To the left of the sampler's working area we need a clear splash shield that also carries parked tools. x and y are from the middle of the housing's front wall (left and front are negative), z from the bench.

Three standoffs at x -273, z 95, 231 and 364 offer a seat at y -28, each with a 6.5 spigot that ends at y -31.5 and an M4 thread for a hand knob. On the upper two this seat is the front of the clear guard, 4 thick, which hangs on the same spigots. The trough's wall ends at x -261. A reagent bottle begins at x -379, and screw heads have to fit before it. A parking bracket with two M4 threads, at y -103.5 and -79.5, z 457, is screwed on from the left and carries a tool head of up to 0.5 kg. Three small shelves, the upper two for glass tubes and the lowest for drips, are cemented into the corner at z 55, 221 and 286. The cooler's hoses join the trough's left side forward of y -159. A branch hose runs from there back to an elbow on the same side, at z 146, which reaches out to x -292 and back to y -39.5. Acid and dichromate splash here, and the user must see through it. 40 a year.

The shield must face both front and side, and a cemented corner would be one more joint for acid to creep into. I bend one strip of 4 mm clear PVC hot along a line, with an inside radius equal to the thickness, then rout and drill it. A bending tool for the whole shape would not pay at 40 a year.

The rear face is 99 wide, which puts the outside at x -363, 16 mm from the bottle; the bracket's screw heads fit between. The side reaches forward to y -150 and stays behind the hoses. It is 445 high, from z 53 to 498, so it passes the bracket's screws by 41. The front upper corner is cut off by 32.

The three holes on the standoffs are 6.9. The shield hangs on the 6.5 spigots while the user fits the knobs, so one person can take it off for washing. The elbow on the trough bars the way straight forward: set the bottle aside, draw the shield 4 forward off the spigots and 35 to the left, then lift it out. Two 4.5 holes in the side take the bracket.

The part in build123d (millimetres):

```python
"""Left shield. Its origin lies at x -264, y -28, z 53 of the brief."""

from build123d import *

RIGHT = (1, 0, 0)
LEFT = (-1, 0, 0)
FRONT = (0, -1, 0)
SIDES = (-1, 1)
CLEAR = {3: 3.4, 4: 4.5, 5: 5.5}
SHEET = 1.5  # only flange()'s default; the shield is bent with CLEAR_T
CLEAR_T = 4  # the blue clear sheet
HEAD_Z = 453
BRACKET_FIX = (12, 4)
PARK_Y = -91.5
GUARD_Y = -24
KNOB_X = 273
KNOB_Z = (364, 231, 95)
SPIGOT_D = 6.5  # guard and shields hang on the standoffs' spigots while their knobs are out
SHIELD_X, SHIELD_Y, SHIELD_Z = 264, GUARD_Y - CLEAR_T, 53
SHIELD_W, SHIELD_DEEP, SHIELD_H, SHIELD_CHAMFER = 99, 122, 445, 32


def block(x, y, z, mode=Mode.ADD):
    """A box between the limits x, y and z."""
    with Locations((min(x), min(y), min(z))):
        Box(*(abs(b - a) for a, b in (x, y, z)), align=Align.MIN, mode=mode)


def drill(points, way, d, depth):
    with Locations(*[Plane(p, z_dir=way) for p in points]):
        Cylinder(d / 2, depth, align=(Align.CENTER, Align.CENTER, Align.MIN), mode=Mode.SUBTRACT)


def flange(a, b, inside, out, leg, t=SHEET, r=SHEET, angle=90):
    """A bend on the edge a-b of a sheet's inner face, and the leg after it: a length, or an outline along and across the edge."""
    a, b, inside, out = map(Vector, (a, b, inside, out))
    along, width = (b - a).normalized(), (b - a).length
    hinge = Axis(a + inside * r, out.cross(inside))
    corners = leg if isinstance(leg, list) else [(0, 0), (width, 0), (width, leg), (0, leg)]
    flat = Face(Wire.make_polygon([a + along * u + out * v for u, v in corners]))
    add(Solid.revolve(Face(Wire.make_polygon([a, b, b - inside * t, a - inside * t])), angle, hinge))
    add(Solid.extrude(flat, -inside * t).rotate(hinge, angle))


def make_right_shield():
    flat, wing = SHIELD_W - 2 * CLEAR_T, SHIELD_DEEP - 2 * CLEAR_T
    with BuildPart() as shield:
        block((0, flat), (-CLEAR_T, 0), (0, SHIELD_H))
        flange((flat, -CLEAR_T, 0), (flat, -CLEAR_T, SHIELD_H), FRONT, RIGHT,
               [(0, 0), (SHIELD_H, 0), (SHIELD_H, wing - SHIELD_CHAMFER), (SHIELD_H - SHIELD_CHAMFER, wing), (0, wing)], CLEAR_T, CLEAR_T)
        drill([(KNOB_X - SHIELD_X, 0, z - SHIELD_Z) for z in KNOB_Z], FRONT, SPIGOT_D + 0.4, CLEAR_T)
        drill([(SHIELD_W, PARK_Y - SHIELD_Y + s * BRACKET_FIX[0], HEAD_Z + BRACKET_FIX[1] - SHIELD_Z) for s in SIDES], LEFT, CLEAR[4], CLEAR_T)
    return shield.part


with BuildPart() as shield:
    add(make_right_shield())
    mirror(about=Plane.YZ, mode=Mode.REPLACE)

result = shield.part
```
